- Outer left wing section of a tailless mapping drone; it comes off for transport.
- Datum: x outboard from its joint face, which is 688.5 mm from the centreline; y aft from the nose; z up from the root chord.
- At the joint it continues the inner wing: chord from y 392 (z -9) to y 705 (z -1), reflexed section 11% thick, 1.5° of washout.
- Seats needed: two sleeves 12 mm across, 75.7 mm deep, at y 476 and 570, z -5; a 16 mm tube spar at z -6, running from y 505 at the face to x 186.5, y 611; an 8 mm rib from x 63.5, put in from below, that ties them together; a button 14 mm across, let into the top from z 16.5 down to z 8.5, so that it stands about 2.5 mm proud and sits 5.5 mm deep, at x 9.5, y 490.
- Lift in a 4 g gust: 54 N, centred about 180 mm out.
- Half-span limit 1,250 mm from the centreline.
- Rain and hard landings. 150 a year.

With a spar and rib to take the bending, the body of the tip only has to hold its shape and pass the air load on. Rigid PVC foam at 150 kg/m³ does that. It is routed from both sides, which needs no mould, and then painted against rain.

The plan narrows from 313 mm of chord to 18 mm and curves back, ending 1,110 mm from the centreline. Washout grows to 4°. On a tailless aircraft the tips lie behind the balance point, so their reduced lift helps hold the nose up, and they stall last. The trailing edge stays about 2 mm thick, since a sharp one would crumble.

Sleeves and spar go into drilled bores with 0.1 mm for adhesive. The rib's slot opens downward and is stepped, up to z 7.5 at most, so the upper surface stays whole. The button's round seat is cut from above.

The part in build123d (millimetres):

```python
"""Left tip. Here x runs from the aircraft's centreline, so the joint face lies at x 688.5; y and z are as in the brief."""

import functools
import math
from bisect import bisect
from build123d import *

PLY = 3
GLUE = 0.1
THICK, EDGE = 0.11, 2
REFLEX, REFLEX_AT, TIP_WASHOUT = 0.16, 0.6, 4  # they trim the aircraft at cruise with the elevons level
ROOT_X, FIN_X, FIN_T = 170, 684, 3
BREAK = (FIN_X, 390, 704, -9, -1)
PANEL_X = (ROOT_X + PLY, FIN_X - FIN_T / 2 - PLY)
TIP_X = FIN_X + FIN_T / 2 + PLY
TIP_PLAN = [(TIP_X, 392, 705), (745, 420, 722), (832, 468, 749), (918, 528, 775), (1005, 600, 801), (1050, 648, 814), (1080, 694, 820), (1098, 731, 817), (1107, 760, 808), (1110, 778, 796)]
SLEEVE_OVER = 2
JOINER_Z, ROD_Z = 0, -5
MAIN_JOINER = (380, 20, 780)  # y, diameter, length over the domed ends
FRONT_JOINER = (280, 12, 620)
ROD_Y = (476, 570)
ROD_D = 10
ROD_L = 160
END_PLAY, DRILL_POINT = 0.2, math.radians(59)
SPAR = ((ROOT_X, 405), (FIN_X - FIN_T / 2, 456), -2, 20)  # from, to, z, diameter
TIP_SPAR = ((FIN_X + FIN_T / 2, 503), (875, 611), -6, 16)
RIB_T = 8
TIP_RIB = (752, [(490, 582, 7.5), (463, 582, 4.5)])
POST_D = 14
POST_PLUG = 8
FIN_POST, FIN_PITCH = (640, 490, 16.5), 58


def fair(rows, at):
    """The row between the given ones, on curves that pass through them and never overshoot."""
    k = min(max(bisect([r[0] for r in rows], at) - 1, 0), len(rows) - 2)
    step = rows[k + 1][0] - rows[k][0]
    t = (at - rows[k][0]) / step

    def slope(i, c):
        p, q = ((rows[j + 1][c] - rows[j][c]) / (rows[j + 1][0] - rows[j][0]) for j in (max(i - 1, 0), min(i, len(rows) - 2)))
        return 2 * p * q / (p + q) if p * q > 0 else 0

    return [(1 + 2 * t) * (1 - t) ** 2 * rows[k][c] + t * t * (3 - 2 * t) * rows[k + 1][c] + step * t * (1 - t) * ((1 - t) * slope(k, c) - t * slope(k + 1, c))
            for c in range(1, len(rows[0]))]


def spread(first, last, count):
    return [first + (last - first) * k / (count - 1) for k in range(count)]


def foil_z(u, side, chord):
    """Height of the upper (1) or lower (-1) surface at the fraction u of the chord: NACA thickness on a reflexed camber line."""
    half = 5 * THICK * (0.2969 * math.sqrt(u) - 0.126 * u - 0.3516 * u**2 + 0.2843 * u**3 - 0.1036 * u**4)
    return chord * (REFLEX * u * (1 - u) * (REFLEX_AT - u) + side * half) + side * EDGE / 2 * math.sqrt(u)


def tip_station(x, lead, trail):
    """The washout grows along the tip, about its level trailing edge."""
    inner = math.degrees(math.atan2(BREAK[4] - BREAK[3], BREAK[2] - BREAK[1]))
    washout = inner + (TIP_WASHOUT - inner) * (x - TIP_X) / (TIP_PLAN[-1][0] - TIP_X)
    return x, lead, trail, BREAK[4] - (trail - lead) * math.tan(math.radians(washout)), BREAK[4]


def foil_points(x, lead, trail, lead_z, trail_z):
    """From the trailing edge along the underside, round the nose and back along the top."""
    places = [(math.copysign(1, k), 1 - math.cos(k * math.pi / 32)) for k in range(-16, 17)]
    return [Vector(x, lead + u * (trail - lead), lead_z + u * (trail_z - lead_z) + foil_z(u, side, trail - lead)) for side, u in places]


def curve(points):
    return Edge.make_spline([Vector(p) for p in points], parameters=list(range(len(points))))


def foil(points):
    return Wire([curve(points), Edge.make_line(points[-1], points[0])])


@functools.cache
def tip_skin():
    run = [0]
    for a, b in zip(TIP_PLAN, TIP_PLAN[1:]):
        run.append(run[-1] + math.dist(a[:2], b[:2]))
    rows = [fair([(s, *row) for s, row in zip(run, TIP_PLAN)], s) for s in spread(0, run[-1], 25)]
    return Solid.make_loft([foil(foil_points(*tip_station(*row))) for row in rows])


def channel(points, width, mode=Mode.ADD):
    """Adds to the sketch a groove with round ends through the points."""
    for a, b in zip(points, points[1:]):
        with Locations(((a[0] + b[0]) / 2, (a[1] + b[1]) / 2)):
            SlotCenterToCenter(math.dist(a, b), width, rotation=math.degrees(math.atan2(b[1] - a[1], b[0] - a[0])), mode=mode)


def spar_way(spar):
    return (Vector(spar[1]) - Vector(spar[0])).normalized()


def sleeve_end(joiner):
    """Where its sleeve ends in the wing: the joiner's domed nose all but touches the drill's cone."""
    _, d, length = joiner
    return round((length - d) / 2 + d / 2 / math.sin(DRILL_POINT) - (d + SLEEVE_OVER + GLUE) / 2 / math.tan(DRILL_POINT) + END_PLAY, 1)


def sleeve_bores(part):
    """(mouth, way, diameter, depth) of the drilled seats of the sleeves and the spar in the left "panel" or "tip"; the panel's spar is drilled from both ends."""
    rod_depth, out = ROD_L / 2 + END_PLAY - FIN_T / 2 - PLY, Vector(1, 0, 0)
    spar = TIP_SPAR if part == "tip" else SPAR
    inner, outer, z, d = spar
    length, way = math.dist(inner, outer), spar_way(spar)
    if part == "tip":
        return [*[(Vector(TIP_X, y, ROD_Z), out, ROD_D + SLEEVE_OVER + GLUE, rod_depth) for y in ROD_Y], (Vector(*inner, z) - way * 2, way, d + GLUE, length + 2 + END_PLAY)]
    return [*[(Vector(PANEL_X[0], joiner[0], JOINER_Z), out, joiner[1] + SLEEVE_OVER + GLUE, sleeve_end(joiner) - PANEL_X[0]) for joiner in (MAIN_JOINER, FRONT_JOINER)],
            *[(Vector(PANEL_X[1], y, ROD_Z), -out, ROD_D + SLEEVE_OVER + GLUE, rod_depth) for y in ROD_Y],
            *[(Vector(*end, z), way * s, d + GLUE, length / 2 + 2) for end, s in ((inner, 1), (outer, -1))]]


def bore_sleeves(part):
    for mouth, way, d, depth in sleeve_bores(part):
        with Locations(Plane(mouth, z_dir=way)):
            add(turned([(0, 0), (d / 2, 0), (d / 2, depth), (0, depth + d / 2 / math.tan(DRILL_POINT))]), mode=Mode.SUBTRACT)


def rib_slots(*ribs):
    """(outline, floor z) of the slots that the inner ribs enter from below."""
    slots = []
    for x, steps in ribs:
        for front, rear, top in steps:
            with BuildSketch() as slot:
                channel([(x + RIB_T / 2, front), (x + RIB_T / 2, rear)], RIB_T + 2 * GLUE)
            slots.append((slot.sketch, top))
    return slots


def disc(at, d):
    with BuildSketch() as seat:
        with Locations(at[:2]):
            Circle(d / 2)
    return seat.sketch


def post_seat(x):
    return disc((x, FIN_POST[1]), POST_D + 2 * GLUE), FIN_POST[2] - POST_PLUG


def turned(profile):
    """Revolves (radius, z) corners about z."""
    with BuildPart() as part:
        with BuildSketch(Plane.XZ):
            Polygon(*profile, align=None)
        revolve(axis=Axis.Z)
    return part.part


hand = 1

with BuildPart() as core:
    add(tip_skin())
    for pockets, way in (([post_seat(FIN_POST[0] + FIN_PITCH)], 1), (rib_slots(TIP_RIB), -1)):
        for outline, floor in pockets:
            extrude(Pos(0, 0, floor) * outline, amount=40, dir=(0, 0, way), mode=Mode.SUBTRACT)
    bore_sleeves("tip")
    if hand < 0:
        mirror(about=Plane.YZ, mode=Mode.REPLACE)

result = core.part
```
